This piece closes the upper rear of a breaker truck's steel case, between side plates 810 mm apart, the deck's underside (rear edge at x −120, z 682) and the rear wall's top edge (x −40 to −36, z 510); x runs forward from the pole axes, y from the centre line, z up from the floor. Through it a fitter sets three pole rods at x 0, y −300, 0 and 300 with spanners between z 577 and 628, and cooling air rises to each pole; a racking screw with its rods and stop slides through the back within y −165 to −123 and z 577 to 661, and so does a turning blade, 21 mm across its corners, at y 155, z 647. The closed poles lift the deck with 2600 N each, which this piece helps to hold down; 400 are needed a year, for indoor use.

The back and the floor of this space meet in one straight line, so a single 4 mm S235 sheet with one fold makes both, and the long seam between them needs no weld. It is laser cut, folded, welded to deck, sides and rear wall, and powder coated with them. The upright face stands under the deck's rear edge and takes its pull in the sheet's own plane; the shelf ends flush on the rear wall.

Three windows of 166 × 87, from z 560 to 647, leave room to swing spanners. The screw's opening is 56 wide and lies between two of them, with 39 mm of sheet left on each side. The stop passes its edge with only 1 mm on one side, so the box must be welded in true. The blade gets a Ø26 hole. In the shelf, a slot of 44 × 166 under each pole lets in air through 71 cm².

CAD program (OpenSCAD, mm):

```openscad
// Rear box.

$fn = 96;

case_rear = -120;
case_half = 410;
case_top = 690;
side_t = 5;
deck_t = 8;
wall_t = 4;
case_inner = case_half - side_t;
deck_under = case_top - deck_t;
wall_x = -36;
shelf_z = 510;
rear_window = [166, 87];
rear_window_z = 603.5;
phase_pitch = 300;
phases = [-phase_pitch, 0, phase_pitch];
screw_y = -150;
screw_z = 647;
knob_y = 155;
bend_r = wall_t;  // inside radius
eps = 0.1;

module rounded_box(size, r) {
    offset(r = r) square([size[0] - 2 * r, size[1] - 2 * r], center = true);
}

// The area above the shelf and in front of the upright face, with its low rear corner rounded.
module bend_area(inset, r, over = 0) {
    left = case_rear + inset;
    bottom = shelf_z + inset;
    right = wall_x + over;
    top = deck_under + over;
    hull() {
        translate([left + r, bottom + r]) circle(r);
        polygon([[right, bottom], [right, top], [left, top]]);
    }
}

module folded_sheet() {
    rotate([90, 0, 0])
        linear_extrude(height = 2 * case_inner, center = true)
            difference() {
                bend_area(0, bend_r + wall_t);
                bend_area(wall_t, bend_r, eps);
            }
}

// Cuts a (y, z) profile through the upright face.
module cut_wall() {
    translate([case_rear - eps, 0, 0])
        rotate([90, 0, 90])
            linear_extrude(height = wall_t + 2 * eps) children();
}

// Cuts an (x, y) profile through the shelf.
module cut_shelf() {
    translate([0, 0, shelf_z - eps])
        linear_extrude(height = wall_t + 2 * eps) children();
}

module screw_opening() {
    hull()
        for (side = [-1, 1]) {
            translate([screw_y + side * (28 - 4), 560 + 4]) circle(4);
            translate([screw_y + side * (28 - 27), 673 - 27]) circle(27);
        }
}

difference() {
    folded_sheet();
    cut_wall() {
        for (y = phases)
            translate([y, rear_window_z]) rounded_box(rear_window, 4);
        screw_opening();
        translate([knob_y, screw_z]) circle(d = 26);
    }
    // air for the poles
    cut_shelf()
        for (y = phases)
            translate([(case_rear + wall_x) / 2, y]) rounded_box([44, rear_window[0]], 15);
}
```
